- Slides on two upright shafts and joins an air cylinder to a pair of links.
- Datum: midway between the shafts; y points back to the column.
- Shafts: x = ±30. Each has a ball bushing 21 mm across and 57 mm long, with ring grooves 1.3 mm wide, 46 mm over their outer edges.
- Cylinder: its coupling, 22 mm wide, hangs at y = -49 on a level 10 mm pin along x, 6 mm above the bushings' middle. It needs 1.5 mm of float each way.
- Links: their joints start at x = ±33 on the pin's ends.
- Behind: a position sensor's face at y = 16, centred on x = -15. It reads a magnet 8 mm across and 4 mm thick, level with the bushings' middle.
- Load: 482 N along the shafts, up to 2.2 kN in an end stop, and 624 N along y.
- Travel 190 mm at 0.65 m/s. 60 a year.

Two bores that must run parallel decide how this is made. The outline and both 21 mm seats are milled in one set-up from 6061, and the pin's eyes are reamed in line in a jig.

The block is 108 x 30 mm and 43.3 mm high. That height fits between the rings in the bushings' grooves with at least 0.1 mm to spare, so rings alone hold the bushings. Its back lies at y = 15, 1 mm from the sensor, with the magnet sunk flush in it.

A fork reaches forward to the pin. Its gap is 25 mm: the 22 mm coupling and 1.5 mm of float on each side. The cheeks are 10.5 mm thick, which makes the fork 46 mm wide and leaves 10 mm to each link joint. An M5 set screw from above in each cheek holds the pin. The fork's roots have 8.5 mm radii.

The part in CadQuery (millimetres):

```python
"""Carriage."""

import math
import cadquery as cq

LEAD_IN = 0.5
SLOT_PITCH = 30
INNER = SLOT_PITCH / 2
CYLINDER_Y = 240
COUPLING_D = 22
FLOAT = 1.5  # of the coupling on its pin, each way in x and y: the cylinder and the guide need not be parallel
SHAFT_X = SLOT_PITCH
SHAFT_Y = 289
BUSHING_D = 21
CIRCLIP_W = 1.3
CIRCLIP_SPAN = 46
CARRIAGE_W, CARRIAGE_D, CARRIAGE_MID, CARRIAGE_R = 108, 30, 620, 8.5
CARRIAGE_H = CIRCLIP_SPAN - 2 * CIRCLIP_W - 0.1
CARRIAGE_Z = CARRIAGE_MID - CARRIAGE_H / 2
FORK_GAP, FORK_W, NOSE_L, NOSE_STEP, NOSE_UNDER, NOSE_R = COUPLING_D + 2 * FLOAT, 46, 9, 22, 14, 6
SENSOR_X = -INNER
MAGNET_D, MAGNET_T = 8, 4
PIN_D = 10
PIN_Z = 626
TAP_D = 5

EYE_Y, EYE_Z = CYLINDER_Y - SHAFT_Y, PIN_Z - CARRIAGE_Z
CHEEK_X = (FORK_GAP + FORK_W) / 4


def carriage_blank():
    """A block for the two bushings, and a fork for the rod coupling."""
    root = EYE_Y + NOSE_STEP + 5
    fork = cq.Workplane("XY", origin=(0, EYE_Y - NOSE_L, 0)).box(
        FORK_W, NOSE_L - EYE_Y, CARRIAGE_H, centered=(True, False, False)
    )
    gap = cq.Workplane("XY", origin=(0, root + EYE_Y, 0)).box(
        FORK_GAP, -EYE_Y, CARRIAGE_H, centered=(True, False, False)
    )
    return (
        cq.Workplane("XY")
        .rect(CARRIAGE_W, CARRIAGE_D)
        .extrude(CARRIAGE_H)
        .edges("|Z")
        .fillet(1)
        .union(fork)
        .cut(gap)
        .edges("|Z")
        .edges(cq.selectors.BoxSelector((-FORK_W / 2 - 1, root - 1, 0), (FORK_W / 2 + 1, -CARRIAGE_D / 2 + 1, CARRIAGE_H)))
        .fillet(CARRIAGE_R)
    )


nose, heel = EYE_Y - NOSE_L, EYE_Y + NOSE_STEP
side = (
    cq.Workplane("YZ")
    .polyline([(CARRIAGE_D, 0), (CARRIAGE_D, CARRIAGE_H), (nose, CARRIAGE_H), (nose, NOSE_UNDER), (heel, NOSE_UNDER), (heel, 0)])
    .close()
    .extrude(CARRIAGE_W, both=True)
    .edges("|X")
    .edges("<Y or (<Z and (not >Y))")
    .fillet(NOSE_R)
)

# the magnet's seat, with the drill's point
seat_r = (MAGNET_D + 0.1) / 2
seat_tip = MAGNET_T + seat_r / math.tan(math.radians(118 / 2))
magnet_seat = (
    cq.Workplane("XY", origin=(SENSOR_X, CARRIAGE_D / 2, CARRIAGE_H / 2))
    .polyline([(0, 0), (seat_r, 0), (seat_r, -MAGNET_T), (0, -seat_tip)])
    .close()
    .revolve(360, (0, 0), (0, 1))
)

carriage = (
    carriage_blank()
    .intersect(side)
    # bushing seats
    .copyWorkplane(cq.Workplane("XY", origin=(0, 0, CARRIAGE_H)))
    .pushPoints([(-SHAFT_X, 0), (SHAFT_X, 0)])
    .cskHole(BUSHING_D, BUSHING_D + 2 * LEAD_IN, 90)
    # threads in the cheeks, down into the eye
    .copyWorkplane(cq.Workplane("XY", origin=(0, 0, CARRIAGE_H)))
    .pushPoints([(-CHEEK_X, EYE_Y), (CHEEK_X, EYE_Y)])
    .hole(TAP_D, CARRIAGE_H - EYE_Z - 3)
    # eye for the pin
    .copyWorkplane(cq.Workplane("YZ", origin=(FORK_W / 2, 0, 0)))
    .pushPoints([(EYE_Y, EYE_Z)])
    .cskHole(PIN_D, PIN_D + 2 * LEAD_IN, 90, FORK_W)
    .cut(magnet_seat)
)

result = carriage
```
